- First gear of a small servo: takes the motor's torque to a wheel at a 4:1 reduction.
- Heights are from the motor's front face. The shaft is 2 mm, knurled to 2.06 mm from 1.7 to 3.9 mm.
- Mating wheel: module 0.3, 48 teeth, 20 degrees, profile shift -0.4, on 9.0 mm centres, with its face from 2.55 to 3.55 mm. It is hard-anodised aluminium.
- A fixed bore of 4.8 mm surrounds the pinion, open on the wheel's side, with a roof at 4.4 mm. The motor's nose ends at 0.8 mm.
- 20,500 rpm unloaded; 16.6 mN m at stall. Greased.
- 5,000 a year.

The ratio and centres fix 12 teeth at module 0.3. At stall the tooth force is 16.6/1.8 = 9.2 N, small enough for free-cutting brass, which hobs cleanly. It is turned and reamed from rod, then hobbed.

Twelve teeth at 20 degrees would be undercut without a shift of about 0.3. I use +0.4, which matches the wheel and lifts the root to 3.09 mm, so 0.55 mm of metal stays round the 2.0 mm bore. The tips come to 4.44 mm, 0.18 mm clear of the surrounding bore.

The bore presses on the knurl, with a small lead-in at one end. At 2.2 mm long the pinion uses the knurl's full length and overlaps the wheel's face on both sides.

CAD program (FreeCAD, mm):

```python
"""Motor pinion; z = 0 is its outer end, 3.9 mm from the motor's front face. +Z points to the motor, so the lead-in at the top goes on the shaft first."""

import FreeCAD as App
import Part
from FreeCAD import Vector
from math import acos, cos, pi, radians, sin, tan

EDGE = 0.1  # edge break of small turned pieces


class Gear:
    def __init__(self, module, teeth, shift=0, angle=20, backlash=0.01, addendum=1):
        self.module = module
        self.teeth = teeth
        self.shift = shift
        self.angle = angle
        self.backlash = backlash
        self.addendum = addendum

    @property
    def pitch_r(self):
        return self.module * self.teeth / 2

    @property
    def tip_d(self):
        return self.module * (self.teeth + 2 * (self.addendum + self.shift))

    @property
    def root_d(self):
        return self.module * (self.teeth - 2.5 + 2 * self.shift)


MOTOR_PINION = Gear(0.3, 12, 0.4, backlash=0.02)
PRESS_BORE = 2
MOTOR_PINION_T = 2.2


def on_circle(r, angle):
    return Vector(r * cos(angle), r * sin(angle), 0)


def teeth(gear):
    """Involute teeth, the first on +X."""
    pitch_r, angle = gear.pitch_r, radians(gear.angle)
    base_r, root_r, tip_r = pitch_r * cos(angle), gear.root_d / 2, gear.tip_d / 2
    thick = gear.module * (pi / 2 + 2 * gear.shift * tan(angle)) - gear.backlash

    def half(r):
        a = acos(min(base_r / r, 1))
        return thick / (2 * pitch_r) + tan(angle) - angle - tan(a) + a

    start = base_r if base_r > root_r + 0.05 else root_r
    flank, step = (start, (start + tip_r) / 2, tip_r), 2 * pi / gear.teeth
    edges = []
    for k in range(gear.teeth):
        a = k * step
        rising = [on_circle(r, a - half(r)) for r in flank]
        falling = [on_circle(r, a + half(r)) for r in reversed(flank)]
        if start > root_r:
            edges.append(Part.LineSegment(on_circle(root_r, a - half(start)), rising[0]).toShape())
        edges.append(Part.Arc(*rising).toShape())
        edges.append(Part.Arc(rising[-1], on_circle(tip_r, a), falling[0]).toShape())
        edges.append(Part.Arc(*falling).toShape())
        if start > root_r:
            edges.append(Part.LineSegment(falling[-1], on_circle(root_r, a + half(start))).toShape())
        edges.append(Part.Arc(on_circle(root_r, a + half(start)), on_circle(root_r, a + step / 2), on_circle(root_r, a + step - half(start))).toShape())
    return Part.Face(Part.Wire(edges))


gear = MOTOR_PINION
thick = MOTOR_PINION_T
bore = PRESS_BORE

p = teeth(gear).extrude(Vector(0, 0, thick))
p = p.cut(Part.makeCylinder(bore / 2, thick))
p = p.cut(Part.makeCone(bore / 2, bore / 2 + EDGE, EDGE, Vector(0, 0, thick - EDGE)))

result = p
Part.show(result)
```
